A belt pulley has to drive the wave generator of a robot's elbow reducer. Design the shaft between them.

All heights are from the lower face of the lower bearing, positive toward the pulley.
- Two ball bearings, 10 × 26 × 8, stand side by side from 0 to 16. A 5 mm spacer follows.
- The pulley, from 21 to 34, has a 10 mm bore and a keyway for a 3 × 3 × 10 key.
- The wave generator's hub has its top face at −31. Its socket is 10 mm across with a flat 4 mm from the axis, and ends at −47. An M4 countersunk screw comes up through its floor.
- Between −17 and −9 the shaft passes a fixed 14 mm bore.

Peak torque is 2 N m, at up to 4500 rpm. Allow 250 N of belt pull at the pulley's middle. The reducer end runs in grease. There must be no play in the drive, as the joint reverses constantly. We build 300 a year.

Reversing without play means that each end is clamped, not just keyed. At the reducer the shaft has a flat 4 mm from its axis, and an M4 thread in its end lets the screw pull a 12 mm shoulder onto the hub. The shaft stops 0.2 mm short of the socket's floor, so the shoulder seats first.

The 12 mm waist clears the 14 mm bore by 1 mm all round. A 13 mm collar, 3 mm high, carries the lower bearing. Above it one journal, ground to 10.01 mm, takes both bearings with a light press, then spacer and pulley, which a set screw clamps.

The belt pulls 15.5 mm beyond the upper bearing's middle: 250 N × 15.5 mm = 3.9 N m, or 39 MPa in a 10 mm shaft. The keyway is 1.8 mm deep. On the key, 2 N m / 5 mm = 400 N bears on 7 × 1.2 mm, 48 MPa.

Heat-treated 42CrMo4 is ample for both. The shaft is turned on a centre; flat and keyway are milled.

The part in build123d (millimetres):

```python
"""Elbow input shaft. The lower face of the lower bearing, the brief's zero, lies at z = 52; the pulley's end is up."""

from types import SimpleNamespace as Sizes
from build123d import *

CAST_FILLET = 4
SEAM = 1  # between links that turn on each other
LEAD_IN = 0.5  # on seats and spigots
FIT = 0.02  # off the diameter of a spigot that slides in, and the play of a bonded seat
TIGHT = 0.01  # on the journal of the J3 input bearings
PITCH = {2.5: 0.45, 3: 0.5, 4: 0.7, 5: 0.8, 6: 1.0, 8: 1.25}
TAP_DRILL = {2.5: 2.05, 3: 2.5, 4: 3.3, 5: 4.2, 6: 5.0, 8: 6.8}
COUNTERBORE = {2.5: 5, 3: 6.2, 4: 8, 5: 9.5, 6: 11, 8: 14}
SUNK_HEAD = 2.24  # ISO 10642, times the thread
J3_SET = Sizes(od=85, flange=10, pcd=75, n=12, m=4, turn=0, cup=63, out_z=32, boss=40, bore=20, out_pcd=30, out_n=8, out_m=6, thread=11, hub=25, hub_low=-5, hub_top=15, floor=-1, ratio=100,
               pins=Sizes(d=6, long=12, sunk=7, pcd=30, turn=0))  # its two pins stand in the ring of screws
ARM_BELT = Sizes(pitch=5, teeth=20, width=10, land=0.57, back=1.2, rim=36, flange=1, long=13, set_m=4)  # HTD 5M
END_GAP = 0.2
J3_BEARING = (70, 90, 10)
INPUT_BEARING = (10, 26, 8)
SPACER = (10, 13, 5)
J3_CONTACT = 52
J3_HOUSING = Sizes(od=66, flange=4, top=70, shoulder=21, pilot=2.5, collar=3)
J3_PULLEY_Z = 73
J3_FLAT = 1
J3_WAIST = 12
J3_KEY = Sizes(shaft=INPUT_BEARING[0], key=3, long=10, deep=1.8)  # DIN 6885 A
J3_HUB = Sizes(lip=74, lip_high=2, recess=9, spigot=3, bore=14, pcd=54, n=12, m=5)
UP, DOWN = (Align.CENTER, Align.CENTER, Align.MIN), (Align.CENTER, Align.CENTER, Align.MAX)
FAR = 300  # beyond any piece


def below(z):
    return Plane((0, 0, z), (1, 0, 0), (0, 0, -1))


def ahead(x, y=0, z=0):
    return Plane((x, y, z), (0, 1, 0), (1, 0, 0))


def block(x=(-FAR, FAR), y=(-FAR, FAR), z=(-FAR, 2 * FAR)):
    return Solid.make_box(*(abs(b - a) for a, b in (x, y, z)), Plane((min(x), min(y), min(z))))


def turned(profile, soft=()):
    """A body of revolution about z, from the corners (radius, z) of its section; those whose numbers are in soft get a casting's fillet."""
    with BuildPart() as body:
        with BuildSketch(Plane.XZ) as half:
            with BuildLine():
                Polyline(*profile, close=True)
            make_face()
            for k in soft:
                fillet(half.vertices().sort_by_distance(profile[k])[0], CAST_FILLET)
        revolve(axis=Axis.Z)
    return body.part


def remove(*bodies):
    add(list(bodies), mode=Mode.SUBTRACT)


def tapped(name, face, points, m, depth, through=False, mouth=0):
    """mouth: the diameter of a countersink."""
    return Sizes(kind="tap", name=name, face=face, points=points, d=m, depth=depth, through=through, mouth=mouth)


def pilot_depth(hole):
    """How deep the full diameter of the drill goes under a blind thread or reamed hole."""
    return hole.depth + (2 * PITCH[hole.d] if hole.kind == "tap" else 1)


def cut(*holes):
    """Cuts hole features into the piece that is being built."""
    for hole in holes:
        r = hole.d / 2
        with Locations(*(hole.face.location * Pos(point) for point in hole.points)):
            if hole.kind == "drill" and hole.sink + hole.over:
                with Locations((0, 0, hole.over)):
                    Cylinder(COUNTERBORE[hole.m] / 2, hole.sink + hole.over, align=DOWN, mode=Mode.SUBTRACT)
            Cylinder(r, hole.depth, align=DOWN, mode=Mode.SUBTRACT)
            if hole.kind == "mark":
                Cylinder(r, SEAM, align=UP, mode=Mode.SUBTRACT)
            if hole.kind == "sink":
                Cone(r, SUNK_HEAD * hole.m / 2, SUNK_HEAD * hole.m / 2 - r, align=DOWN, mode=Mode.SUBTRACT)
            if hole.kind == "tap" and hole.mouth:
                Cone(r, hole.mouth / 2, hole.mouth / 2 - r, align=DOWN, mode=Mode.SUBTRACT)
            if hole.kind == "bore" and hole.seat:
                Cone(r, r + LEAD_IN, LEAD_IN, align=DOWN, mode=Mode.SUBTRACT)
            if hole.kind in ("tap", "ream") and not hole.through:
                Cylinder(TAP_DRILL[hole.d] / 2 if hole.kind == "tap" else r - 2 * FIT, pilot_depth(hole), align=DOWN, mode=Mode.SUBTRACT)


J3_HUB_LOW = J3_CONTACT - J3_HUB.lip_high - J3_BEARING[2] - 2
J3_SEAT = J3_HUB_LOW - J3_SET.out_z


def stepped(*steps, start, inside=False):
    """One side of a section from its steps (diameter, up to z), with a lead-in on each corner that stands out."""
    way, points, low = -1 if inside else 1, [], start
    for k, (d, high) in enumerate(steps):
        before, after = (steps[j][0] if 0 <= j < len(steps) else None for j in (k - 1, k + 1))
        lead = min(LEAD_IN, (high - low) / 4)
        points += [(d / 2 - way * lead, low), (d / 2, low + lead)] if before is None or way * (d - before) > 4 * lead else [(d / 2, low)]
        points += [(d / 2, high - lead), (d / 2 - way * lead, high)] if after is None or way * (d - after) > 4 * lead else [(d / 2, high)]
        low = high
    return points


def section(start, outside, bore=()):
    """A turned section from the steps of its outside and its bore; a blind bore begins with a step of diameter 0."""
    top = outside[-1][1]
    if not bore:
        inner = [(0, start), (0, top)]
    elif bore[0][0] == 0:
        inner = [(0, start), (0, bore[0][1]), (bore[1][0] / 2, bore[0][1]), *stepped(*bore[1:], start=bore[0][1], inside=True)[2:]]
    else:
        inner = stepped(*bore, start=start, inside=True)
    return Sizes(outside=stepped(*outside, start=start), inside=inner, low=start, high=top)


def lathe_piece(shape, *holes, flats=()):
    """flats: (distance from the axis, from z, to z), all on the +x side."""
    with BuildPart() as piece:
        add(turned([*shape.outside, *shape.inside[::-1]]))
        for x, z0, z1 in flats:
            remove(block((x, FAR), z=(z0, z1)))
        cut(*holes)
    return piece.part


def input_shaft_section(stock=0):
    """stock: on the journal, which is ground."""
    return section(J3_SEAT + J3_SET.floor + END_GAP, [(INPUT_BEARING[0] - FIT, J3_SEAT + J3_SET.hub_top), (J3_WAIST, J3_CONTACT - J3_HOUSING.collar), (SPACER[1], J3_CONTACT),
                                                      (INPUT_BEARING[0] + TIGHT + stock, J3_PULLEY_Z + ARM_BELT.long)])


J3_SHAFT_SECTION = input_shaft_section()
J3_SHAFT_HOLES = [tapped("draw screw", below(J3_SHAFT_SECTION.low), [(0, 0)], 4, 9)]
J3_KEY_SEAT = ahead(J3_KEY.shaft / 2 - J3_KEY.deep, 0, J3_PULLEY_Z + ARM_BELT.long / 2)
J3_SHAFT_FLATS = [(INPUT_BEARING[0] / 2 - J3_FLAT, J3_SHAFT_SECTION.low, J3_SEAT + J3_SET.hub_top)]


def make_parallel_key():
    with BuildPart() as key:
        with BuildSketch():
            SlotOverall(J3_KEY.long, J3_KEY.key, rotation=90)
        extrude(amount=J3_KEY.key)
    return key.part


with BuildPart() as shaft:
    add(lathe_piece(J3_SHAFT_SECTION, *J3_SHAFT_HOLES, flats=J3_SHAFT_FLATS))
    remove(J3_KEY_SEAT * make_parallel_key())

result = shaft.part
```
